Top shell of a laptop stand with a fan below. Datum: fan axis x = y = 0, laptop face z = 0, y rearward; mm.

- Carries a 5 kg laptop and a 50 N hand, sloping up to 12° toward the front; stops sliding; is hand-carried.
- Mesh: 195 square, R20, 0.6 thick, must carry no laptop. Its 5 mm tabs fold under at x 0, ±70 (front, rear) and y 0 (sides).
- Tray below: x ±96.5, y −95 to 113; screws at (±87, ±86). Its side walls, 2 thick, seat the leg's axle in notches open at the top, which this part must close.
- Edge trim, 2 thick, 360 wide, front y −166; screws at (±169, −95), (±169, 85), (±60, −153).
- All screws 2.9, seats z −15.
- Leg: axle Ø10 at y 102, z −16.5; arms x 97–110, 14 deep, swing 120°; heels stop 9 above axle, 3.1 N·m; outer journals end at x 112.5.
- Foot stems Ø8.9 at (±150, −151, −24) and (±150, 114, −46).
- 100,000 a year.

The deck is one ABS injection moulding, 2.4 mm thick, that parts along its face. Ribs 1.4 mm thick stiffen it; at 0.6 of the wall they leave little sink.

The front rises at 28° from y −141, so a laptop on a 12° slope would have to climb 16° to slide off. The mesh lies in a recess 0.8 mm deep, 0.2 mm below the laptop face, and its tabs pass through eight slots. An opening on each side, bevelled at the edge, takes a hand.

At the rear the skirt falls at 72° into two humps that carry the tall foot sockets. Between them it stops at z −16, so air can reach the fan. The leg's heels stop against two walls about 9 mm above the axle: 3,100/9/2 = 170 N on each. Forks tied to the skirt hold the outer journals.

Screw bosses are 6 mm across with 2.4 mm pilots.

The part in CadQuery (millimetres):

```python
"""Deck."""

from functools import cache
from math import atan2, degrees, radians, tan
import cadquery as cq

WIDTH, FRONT, CORNER = 360, -166, 12
TOP, BOTTOM = 15, -55  # heights between which the walls are drafted
DRAFT = 0.6
LIP_Y, LIP_R, LIP_ANGLE = -141, 4, 28
SEAM_Y, SEAM_DEPTH = -136, 0.4
BEND_Y, BEND_R, SKIRT_ANGLE = 117.5, 14, 72
HUMP_X = (98, 121, 142)
SKIRT_Z, HUMP_Z = -16, -46  # depth of the skirt and of its humps
WALL, RIB, RIM_DEPTH = 2.4, 1.4, 9
HANDLE = [(112, -82, 10), (165, -51, 12), (165, 51, 12), (112, 82, 10)]
SLOT_Y = (-128, -106.5)
MID_SLOT = [(-37, SLOT_Y[0], 5), (37, SLOT_Y[0], 5), (37, SLOT_Y[1], 5), (-37, SLOT_Y[1], 5)]
SIDE_SLOT = [(50, SLOT_Y[0], 5), (125, SLOT_Y[0], 4), (112, SLOT_Y[1], 12), (50, SLOT_Y[1], 5)]
BEVEL, BEVEL_DEPTH = 2.5, 2
WINDOW, WINDOW_R, RECESS = 186, 30, 0.8
RIB_X, RIB_Y = 102.5, (-132.5, -102)
BOSS_D = 6
BOSS_Z = -15
PILOT_D = 2.4
TRAY_SCREWS = [(x, y) for x in (-87, 87) for y in (-86, 86)]
SIDE_SCREWS = [(x, y) for x in (-169, 169) for y in (-95, 85)]
FRONT_SCREWS = [(x, -153) for x in (-60, 60)]
FEET = [(x, y, z) for x in (-150, 150) for y, z in ((-151, -24), (114, HUMP_Z))]
SOCKET_D = 11.4
SOCKET_BORE = 8.6
TRIM_WALL = 2
TRIM_GAP = 0.15
MESH = 195
MESH_R = 20
MESH_GAP = 0.4
TAB_SLOT = (8, 3.6)
TABS = [(side, at) for side in (90, 270) for at in (-70, 0, 70)]  # the edge's direction, and the place along it
TABS += [(side, 0) for side in (0, 180)]
TRAY_X = 96.5
TRAY_Z = -29
TRAY_WALL = 2
AXLE_Y = 102
AXLE_Z = -16.5
AXLE_D = 10
AXLE_PLAY = 0.3
ARM_X = (97, 110)
ARM_R = 7
STOP_Y = 55
STOP_T = 2
FORK_X = (110.5, 112.5)


def rounded(corners):
    """An outline from rows of (u, v, corner radius)."""
    points = [cq.Vector(u, v) for u, v, _ in corners]
    face = cq.Face.makeFromWires(cq.Wire.makePolygon(points, close=True))
    for point, (_, _, r) in zip(points, corners):
        if r:
            corner = min(face.Vertices(), key=lambda vertex: (vertex.Center() - point).Length)
            face = face.fillet2D(r, [corner])
    return face.outerWire()


def mirrored(corners):
    return [(-u, v, r) for u, v, r in corners[::-1]]


def patch(x0, x1, y0, y1, r=0):
    x0, x1 = sorted((x0, x1))
    return rounded([(x0, y0, r), (x1, y0, r), (x1, y1, r), (x0, y1, r)])


def grown(outline, by):
    return outline.offset2D(by)[0]


def drafted(outline, z0, z1, angle=DRAFT):
    """The outline drawn from z0 to z1, narrowing on its way."""
    base = outline.moved(cq.Location(cq.Vector(0, 0, z0)))
    return cq.Solid.extrudeLinear(base, [], cq.Vector(0, 0, z1 - z0), angle)


def across(outline, x0=-WIDTH, x1=WIDTH):
    """A side view (y, z) drawn along x."""
    side_view = outline.moved(cq.Plane.named("YZ", (x0, 0, 0)).location)
    return cq.Solid.extrudeLinear(side_view, [], cq.Vector(x1 - x0, 0, 0))


@cache
def under(drop):
    """All that lies under the deck's wave of lip, flat and skirt, lowered by drop."""
    lip = LIP_Y - drop * tan(radians(LIP_ANGLE / 2))
    bend = BEND_Y - drop * tan(radians(SKIRT_ANGLE / 2))
    run, fall = 80, 100
    return across(rounded([(lip - run, -drop - fall, 0), (bend + fall / tan(radians(SKIRT_ANGLE)), -drop - fall, 0),
                           (bend, -drop, BEND_R - drop), (lip, -drop, LIP_R + drop),
                           (lip - run, run * tan(radians(LIP_ANGLE)) - drop, 0)]))


def plan(inset):
    return patch(inset - WIDTH / 2, WIDTH / 2 - inset, FRONT + inset, WIDTH / 2, CORNER - inset)


def post(x, y, z, d, angle=DRAFT):
    """A drafted post that is d across at its tip z, and rises to TOP."""
    return cq.Solid.makeCone(d / 2, d / 2 + (TOP - z) * tan(radians(angle)), TOP - z, cq.Vector(x, y, z))


def axle_notch(z):
    """The seat of the leg's journals, which opens out toward the height z."""
    r, reach = (AXLE_D + AXLE_PLAY) / 2, FORK_X[1] + 1
    outline = (
        cq.Workplane()
        .moveTo(AXLE_Y - r, AXLE_Z)
        .threePointArc((AXLE_Y, AXLE_Z + r), (AXLE_Y + r, AXLE_Z))
        .lineTo(AXLE_Y + r + 0.3, z)
        .lineTo(AXLE_Y - r - 0.3, z)
        .close()
    )
    return across(outline.val(), -reach, reach)


edge = TRIM_WALL + TRIM_GAP
body = drafted(plan(edge), TOP, BOTTOM)
openings = [rounded(corners) for corners in (HANDLE, mirrored(HANDLE), SIDE_SLOT, mirrored(SIDE_SLOT), MID_SLOT)]

# rim
deck = cq.Workplane(obj=body).cut(drafted(plan(edge + 2), BOTTOM, TOP)).cut(under(RIM_DEPTH))

# screw bosses and foot sockets
for x, y in TRAY_SCREWS + SIDE_SCREWS + FRONT_SCREWS:
    deck = deck.union(post(x, y, BOSS_Z, BOSS_D).cut(post(x, y, BOSS_Z, PILOT_D, -DRAFT)))
for x, y, z in FEET:
    deck = deck.union(post(x, y, z, SOCKET_D))
    if y > 0:  # a web ties the tall socket to the skirt
        deck = deck.union(drafted(patch(x - 1, x + 1, y, y + 22), 0, z + 1))
    deck = deck.cut(post(x, y, z, SOCKET_BORE, -DRAFT))

# ribs and the collars of the openings
for y in RIB_Y:
    deck = deck.union(
        drafted(patch(edge + 1 - WIDTH / 2, WIDTH / 2 - edge - 1, y - RIB / 2, y + RIB / 2), 0, -RIM_DEPTH))
for side in (-1, 1):
    x = side * RIB_X
    deck = deck.union(drafted(patch(x - RIB / 2, x + RIB / 2, RIB_Y[1], STOP_Y + 1), 0, -RIM_DEPTH))
    # the leg folds against this rib's edge, and its heel stops at the wall across the rib's end
    heel = AXLE_Y - ARM_R + 0.05
    deck = deck.union(drafted(patch(x - STOP_T / 2, x + STOP_T / 2, STOP_Y, heel - 1), 0, AXLE_Z + ARM_R))
    deck = deck.union(
        drafted(patch(side * ARM_X[0], side * (FORK_X[0] + 1), heel - STOP_T, heel), 0, AXLE_Z + ARM_R))
    # a fork, tied to the skirt, carries the outer journal
    deck = deck.union(drafted(patch(side * FORK_X[0], side * FORK_X[1], heel - 3, BEND_Y + 15), 0, AXLE_Z - 4))
    x = side * (TRAY_X - TRAY_WALL / 2)  # keepers close the tray's notches over the axle
    deck = deck.union(
        drafted(patch(x - 1.2, x + 1.2, AXLE_Y - AXLE_D / 2, AXLE_Y + AXLE_D / 2), 0, AXLE_Z + 3))
deck = deck.cut(axle_notch(TRAY_Z))
for opening in openings:
    deck = deck.union(drafted(grown(opening, -0.4), 0, -RIM_DEPTH))
deck = deck.intersect(under(WALL / 2))

# skin, with the skirt cut away between two humps
deck = deck.union(body.intersect(under(0)).cut(under(WALL)))
half = [(HUMP_X[0], SKIRT_Z, 20), (HUMP_X[1], HUMP_Z, 35), (HUMP_X[2], HUMP_Z, 0), (HUMP_X[2], BOTTOM, 0)]
cutout = rounded(mirrored(half) + half).moved(cq.Plane.named("XZ", (0, BEND_Y, 0)).location)
deck = deck.cut(cq.Solid.extrudeLinear(cutout, [], cq.Vector(0, 40, 0)))
deck = deck.cut(cq.Workplane(origin=(0, 0, HUMP_Z - 10)).box(WIDTH, WIDTH, 20))
for opening in openings:
    deck = deck.cut(drafted(opening, 0, -BEVEL_DEPTH - 0.2, degrees(atan2(BEVEL, BEVEL_DEPTH))))
    deck = deck.cut(drafted(grown(opening, 0.1 - BEVEL), -RIM_DEPTH, 0))

# seam line of the front band
deck = deck.cut(across(rounded([(SEAM_Y - 2 * SEAM_DEPTH, SEAM_DEPTH, 0), (SEAM_Y, -SEAM_DEPTH, 0.2),
                                (SEAM_Y + 2 * SEAM_DEPTH, SEAM_DEPTH, 0)])))

# seat of the mesh
seat = (
    cq.Workplane()
    .rect(MESH + 2 * MESH_GAP, MESH + 2 * MESH_GAP)
    .extrude(-RECESS)
    .edges("|Z")
    .fillet(MESH_R + MESH_GAP)
)
window = cq.Workplane().rect(WINDOW, WINDOW).extrude(-WALL).edges("|Z").fillet(WINDOW_R)
deck = deck.cut(seat).cut(window)
for side, at in TABS:
    slot = (
        cq.Workplane()
        .center(MESH / 2 + MESH_GAP - TAB_SLOT[1] / 2, at)
        .rect(TAB_SLOT[1], TAB_SLOT[0])
        .extrude(-WALL)
        .rotate((0, 0, 0), (0, 0, 1), side)
    )
    deck = deck.cut(slot)

result = deck
```
